Job: hold the section of a film-covered glider wing between its edges. Ten go into each aircraft at 65.3 mm spacing, so 1,500 a year.

From the leading edge (y) and the flat underside (z), the neighbours are:

- leading-edge strip, rear face at y = 5 mm; it may be notched 1 mm deep
- two spar caps, 10 × 3 mm, from y = 52 to 62; the lower one's underside is at z = 0.6, the upper one's top at z = 17.9
- nose sheeting back to the spar's rear face, 0.8 mm above and 0.6 mm below, flush with the section
- trailing-edge strip, front face at y = 166; notches up to 2.6 mm deep
- film directly on the rib behind the spar

The section is 180 mm long, 18.8 mm high at the spar and 1.2 mm at the rear; its full curve comes with the wing drawing. Air load in the hardest pull-up is 270 Pa over the bay. Low weight matters most.

Each rib carries 270 Pa × 0.18 m × 0.065 m, about 3 N. Strength hardly matters, so I look for the least wood that keeps the shape and gives the film a land to stick to. That is 2 mm cedar, laser-cut.

The rib runs through in one piece from nose to tail. Open notches above and below drop over the spar caps and set its height. Short tenons, 1 mm in front and 2.5 mm behind, enter the edge strips and space the ribs without measuring. The nose is let down 0.8 mm above and 0.6 mm below for the sheeting.

Three round-ended slots lighten it: one of about 23 × 8 mm ahead of the spar, and two of 32 × 11 and 25 × 5 mm behind. They save about half a gram a rib. At least 7 mm of wood remains between slots and cap notches, and more than 2 mm along the edges.

CAD program (build123d, mm):

```python
"""Inner rib."""

import math
from build123d import *

ROOT_CHORD, TIP_CHORD, TIP_SWEEP = 180, 142, 18
SECTION = [(40, 168, 0.3, 0.3), (2.5, 52, 0.3, 0.3), (8, 36, 0.3, 0.3), (16, 22, 11, 0.3), (34, 10, 14, 0.3), (100, 0, 0, 0), (240, -5.5, 6, 0.3), (300, -11, 0, 0)]
UNDER = 180
CHIN = 168
CREST = 0
TAIL = SECTION[-1][1]
EDGE_T = 1.2  # thickness at the trailing edge
LEADING_W = 5
TRAILING_W = 14
RIB_T = 2
RIB_TENON = 2.5
NOSE_TENON = 1
RIB_HOLES = [(0.185, 0.13), (0.48, 0.18), (0.68, 0.14)]  # place and length, as parts of the chord
RIB_RIM = 3
SPAR_REAR, CAP_WIDTHS, CAP_T, CAP_GAP = 62, {"inner": 10, "outer": 6}, 3, 0.08
SHEET_T = 0.8
LOWER_SHEET_T = 0.6
GLUE = 0.1  # room left at joints that are sanded to fit
FILM_LAP = 5
SPAR_FRONT = {panel: SPAR_REAR - width for panel, width in CAP_WIDTHS.items()}


def tan(angle):
    return math.tan(math.radians(angle))


def heading(slope):
    return Vector(math.cos(math.radians(slope)), math.sin(math.radians(slope)))


def rounded(corners, radii, close=False):
    """A wire through the corners, each rounded with its radius."""
    corners, ends, edges = [Vector(c) for c in corners], [], []
    for k, (corner, radius) in enumerate(zip(corners, radii)):
        back, on = (corners[k - 1] - corner).normalized(), (corners[(k + 1) % len(corners)] - corner).normalized()
        reach = radius / tan(back.get_angle(on) / 2) if radius else 0
        ends.append((corner + back * reach, corner + on * reach, -back))
    for k, (start, end, way) in enumerate(ends):
        if radii[k]:
            edges.append(Edge.make_tangent_arc(start, way, end))
        if close or k + 1 < len(ends):
            edges.append(Edge.make_line(end, ends[(k + 1) % len(ends)][0]))
    return Wire(edges)


def outline(corners):
    """The face inside corners (u, v) or (u, v, radius)."""
    face = Face(rounded([c[:2] for c in corners], [c[2] if len(c) > 2 else 0 for c in corners], close=True))
    return face if face.normal_at().Z > 0 else -face


def patch(u0, u1, v0=-200, v1=200):
    return outline([(u0, v0), (u1, v0), (u1, v1), (u0, v1)])


def plate(profile, thickness, plane=Plane.XY, both=False):
    """A flat piece: the profile on that plane, extruded along its normal or to both sides."""
    with BuildPart() as piece:
        with BuildSketch(plane):
            add(profile)
        extrude(amount=thickness / 2 if both else thickness, dir=plane.z_dir, both=both)
    return piece.part


def leading_y(f):
    return TIP_SWEEP * f


def trailing_y(f):
    return leading_y(f) + ROOT_CHORD + (TIP_CHORD - ROOT_CHORD) * f


def section_arcs(f):
    """Centre, radius, first and last slope of each arc. The straight on the crest makes up the chord."""
    arcs, point, slope = [], Vector(), UNDER
    for radius, end, root, tip in SECTION:
        centre = point - heading(slope + 90) * radius
        arcs.append((centre, radius, slope, end))
        point, slope = centre + heading(end + 90) * radius + heading(end) * (root + (tip - root) * f), end
    shift = leading_y(f) - (arcs[1][0].X - arcs[1][1])
    crest = trailing_y(f) - shift - point.X - (point.Y - EDGE_T) / tan(-TAIL)
    return [(centre + Vector(shift + crest * (first <= CREST), 0), radius, first, last) for centre, radius, first, last in arcs]


def crest_end(f):
    return next(centre + Vector(0, radius) for centre, radius, first, last in section_arcs(f) if first == CREST)


def spar_top(f):
    return crest_end(f).Y - SHEET_T - CAP_GAP


def contour(f, off, high, low, under=None, over=None):
    """The section's edges from slope high to slope low, off outside the wood; straights run back from them to y = under and y = over."""
    edges = []
    for centre, radius, first, last in section_arcs(f):
        first, last = min(first, high), max(last, low)
        if first > last:
            start, middle, end = (centre + heading(s + 90) * (radius + off) for s in (first, (first + last) / 2, last))
            if edges or under:
                edges.append(Edge.make_line(edges[-1] @ 1 if edges else (under, -off), start))
            edges.append(Edge.make_three_point_arc(start, middle, end))
    if over:
        on_wood = end - heading(low + 90) * off
        edges.append(Edge.make_line(end, end + heading(low) * ((over - on_wood.X) / heading(low).X)))
    return edges


def hem_arc(f):
    """Centre, radius, first and last slope of the covering's turn round the trailing edge."""
    radius = EDGE_T * heading(TAIL).X / (1 + heading(TAIL).X)
    return Vector(trailing_y(f), radius), radius, TAIL + 360, UNDER


def hem(f, off):
    """Its edges: the lap on top of the trailing edge, and the turn."""
    centre, radius, first, last = hem_arc(f)
    start, middle, end = (centre + heading(s + 90) * (radius + off) for s in (first, (first + last) / 2, last))
    return [Edge.make_line(start - heading(TAIL) * FILM_LAP, start), Edge.make_three_point_arc(start, middle, end)]


def section_face(f, off=0):
    edges = contour(f, off, UNDER, TAIL, trailing_y(f), trailing_y(f))
    return -Face(Wire([*edges, Edge.make_line(edges[-1] @ 1, edges[0] @ 0)]))


def layer(f, inner, outer, high, low, under=None, over=None, hemmed=False):
    """The section of a covering between two offsets."""
    inside, outside = (hem(f, off) * hemmed + contour(f, off, high, low, under, over) for off in (inner, outer))
    return Face(Wire([*inside, Edge.make_line(inside[-1] @ 1, outside[-1] @ 1), *outside, Edge.make_line(outside[0] @ 0, inside[0] @ 0)]))


def rib_profile(f, front, rear, panel, sheeted=False, spare=0):
    """A rib between y = front and rear, let down for the sheeting and notched for that panel's spar caps."""
    chord = trailing_y(f) - leading_y(f)
    with BuildSketch() as rib:
        add(section_face(f, -spare))
        add(layer(f, -LOWER_SHEET_T - spare, 1, UNDER, CHIN, under=SPAR_REAR), mode=Mode.SUBTRACT)
        if sheeted:
            add(layer(f, -SHEET_T - spare, 1, SECTION[1][1], TAIL, over=trailing_y(f) - TRAILING_W), mode=Mode.SUBTRACT)
            add(patch(SPAR_REAR, trailing_y(f) - TRAILING_W, -1, SHEET_T + spare), mode=Mode.SUBTRACT)
        else:
            add(layer(f, -SHEET_T - spare, 1, SECTION[1][1], CREST, over=crest_end(f).X + GLUE), mode=Mode.SUBTRACT)
        add(patch(SPAR_FRONT[panel], SPAR_REAR, -1, LOWER_SHEET_T + CAP_T + spare), mode=Mode.SUBTRACT)
        add(patch(SPAR_FRONT[panel], SPAR_REAR, spar_top(f) - CAP_T - spare), mode=Mode.SUBTRACT)
        add(patch(front, rear), mode=Mode.INTERSECT)
        for place, length in RIB_HOLES:  # lightening holes
            y, length = leading_y(f) + place * chord, length * chord
            nose = y < SPAR_REAR
            shallow = y + (-length if nose else length) / 4
            top = (section_face(f) & patch(shallow, shallow + 0.1)).bounding_box().max.Y - SHEET_T * (sheeted or nose)
            bottom = LOWER_SHEET_T if nose else SHEET_T * sheeted
            with Locations((y, (top + bottom) / 2)):
                SlotOverall(length, round(top - bottom - 2 * RIB_RIM, 1), mode=Mode.SUBTRACT)
    return rib.sketch


f = 0
panel = "inner"
sheeted = False

result = plate(rib_profile(f, leading_y(f) + LEADING_W - NOSE_TENON, trailing_y(f) - TRAILING_W + RIB_TENON, panel, sheeted), RIB_T, Plane.YZ, both=True)
```
